A gel electrophoresis tank needs a bottom plate that is also the floor of its two buffer wells, 400 a year. Measured from the centre of the walls' outline, 368 mm wide and 244 mm deep, it carries 9.5 mm front and rear walls and 12.7 mm end walls flush with that outline, two risers with inner faces 73 mm to each side, between which the front and rear walls are open at the bottom, a 12 mm foot beneath it 105 mm to the rear, and two 3/8-16 levelling screws 168 mm to the sides and 141 mm to the front. A 0.25 mm platinum wire crosses each well's floor 168.5 mm to the side and must not catch a cloth; the filled tank weighs 65 N, a hand can add 100 N at its middle, and buffer at up to 50 °C and dilute bleach wet the plate.

With 165 N on three supports, the foot takes 165 x 141 / 246 = 95 N and each screw 35 N. The foot stands where no wall backs the plate, on a span of 146 mm between the risers. If only a strip 50 mm wide carried it, 6.35 mm sheet would see (95 x 146 / 4) / (50 x 6.35² / 6) = 10 MPa, and acrylic breaks at about 70.

I rout the plate from cast acrylic, which stands dilute bleach and takes solvent cement under the walls. It runs 29 mm past the front wall as a ledge, so the screws are turned from above, outside the buffer. They run in threads cut straight into the sheet, four turns deep. The ledge's free corners are rounded to 10 mm.

Each wire lies in a groove 2 mm wide and 0.8 mm deep. That puts the top of the wire 0.55 mm below the floor, and a cloth passes over it.

The part in CadQuery (millimetres):

```python
"""Base. Floor of both wells, with a groove for each electrode and the ledge for the levelling screws."""

import cadquery as cq

THIN = 6.35
SHEET = 9.5
LENGTH = 368
WIDTH = 244
INSIDE = WIDTH - 2 * SHEET
LEDGE, LEDGE_R = 29, 10
LEVEL_X, LEVEL_Y = 168, -141
LEVEL_D = 9.525
WIRE_X, WIRE_GROOVE_W, WIRE_GROOVE_DEPTH = 168.5, 2, 0.8      # the groove keeps a cloth off the wire

base = (
    cq.Workplane("XY")
    .center(0, -LEDGE / 2)
    .rect(LENGTH, WIDTH + LEDGE)
    .extrude(THIN)
    .edges("|Z").edges("<Y")
    .fillet(LEDGE_R)
    .faces(">Z").workplane(origin=(0, 0, THIN))
    .pushPoints([(-LEVEL_X, LEVEL_Y), (LEVEL_X, LEVEL_Y)])
    .hole(LEVEL_D)
    .faces(">Z").workplane(origin=(0, 0, THIN))
    .pushPoints([(-WIRE_X, 0), (WIRE_X, 0)])
    .slot2D(INSIDE - 2 * WIRE_GROOVE_W, WIRE_GROOVE_W, 90)
    .cutBlind(-WIRE_GROOVE_DEPTH)
)

result = base
```
